- The tray on top of a survey drone's mast; it carries the satellite receiver and compass and closes the antenna cap from below.
- Datum: the cap's lower rim is z 0, on the mast's axis; y to the nose, mm.
- Mast tube: 16 mm outside, 14 mm inside, top end at z -14. A 3 mm spring pin enters from the +x side at z -26, so that the compass can't turn.
- Receiver: 56 mm across, 48 g, underside at z 2, M3 threads at (±24, 0).
- Cap: hexagon, 112 mm over corners, one corner toward the nose. Three 2.2 mm tapping screws come up from below on a 42 mm radius, the first toward the nose, the others 120° apart.
- Two 2 mm leads rise through the tube.
- Rain and sun; 40 a year.

A thin tray, a deep socket and a flared neck in one piece suit nylon powder printing, which needs no draft or tool. White paint seals it.

The tray is a hexagon 3 mm thick that widens from 104 to 112 mm over its corners, so its edge runs into the cap's. Two posts lift the receiver 2 mm clear of the floor.

The neck grows from 22 to 36 mm across to spread the tray's load. Its socket is 16.4 mm wide and takes 18 mm of tube, with a gap for adhesive and at least 2.8 mm of wall. The spring pin crosses neck and tube and fixes the heading even if the bond creeps.

A 13 mm hole above the tube passes the leads and leaves a step for the tube's end to stop on. All screws enter from below, so the cap's top stays unbroken in the rain.

The model, in CadQuery:

```python
"""Antenna base. The origin is at the rim."""

from math import cos, radians, sin
import cadquery as cq

M2_CLEAR = 2.4
M3_CLEAR = 3.4
PRINT_PLAY = 0.4  # across a sintered socket, or in a seam between two sintered pieces
PIN_D = 3
MAST_D = 16
MAST_TUBE_Z = (230, 392)
TUBE_PIN_Z = (237, 380)
CAP_R = 56
CAP_RIM = 406
CAP_SCREW_R = 42
NECK_Z, NECK_D, DISH_Z, DISH_R = (374, 396), (22, 36), 403, 52
GNSS_Z = 408
GNSS_SCREW_X = 24


def ring_of(d, count, start=0):
    return [(d / 2 * cos(radians(start + 360 * k / count)), d / 2 * sin(radians(start + 360 * k / count))) for k in range(count)]


def level(z):
    return cq.Workplane("XY", origin=(0, 0, z))


CAP_SCREWS = ring_of(2 * CAP_SCREW_R, 3, 90)
GNSS_SCREWS = [(-GNSS_SCREW_X, 0), (GNSS_SCREW_X, 0)]

(low, high), (thin, thick) = (z - CAP_RIM for z in NECK_Z), NECK_D
dish = DISH_Z - CAP_RIM

neck = (
    cq.Workplane("XZ")
    .polyline([(0, low), (thin / 2, low), (thick / 2, high), (thick / 2, dish), (0, dish)])
    .close()
    .revolve(360, (0, 0, 0), (0, 1, 0))
)

result = (
    level(dish)
    .polyline(ring_of(2 * DISH_R, 6, 90))
    .close()
    .workplane(offset=-dish)
    .polyline(ring_of(2 * CAP_R, 6, 90))
    .close()
    .loft(ruled=True)
    .union(neck)
    .copyWorkplane(level(0))
    .pushPoints(GNSS_SCREWS)
    .circle(7 / 2)
    .extrude(GNSS_Z - CAP_RIM)
    .copyWorkplane(level(low))
    .circle((MAST_D + PRINT_PLAY) / 2)
    .cutBlind(MAST_TUBE_Z[1] - NECK_Z[0])
    .copyWorkplane(level(0))
    .hole(MAST_D - 3)
    .copyWorkplane(cq.Workplane("YZ", origin=(0, 0, TUBE_PIN_Z[1] - CAP_RIM)))
    .circle(PIN_D / 2)
    .cutBlind(thick)
    .copyWorkplane(level(0))
    .pushPoints(CAP_SCREWS)
    .hole(M2_CLEAR)
    .copyWorkplane(level(GNSS_Z - CAP_RIM))
    .pushPoints(GNSS_SCREWS)
    .hole(M3_CLEAR)
)
```
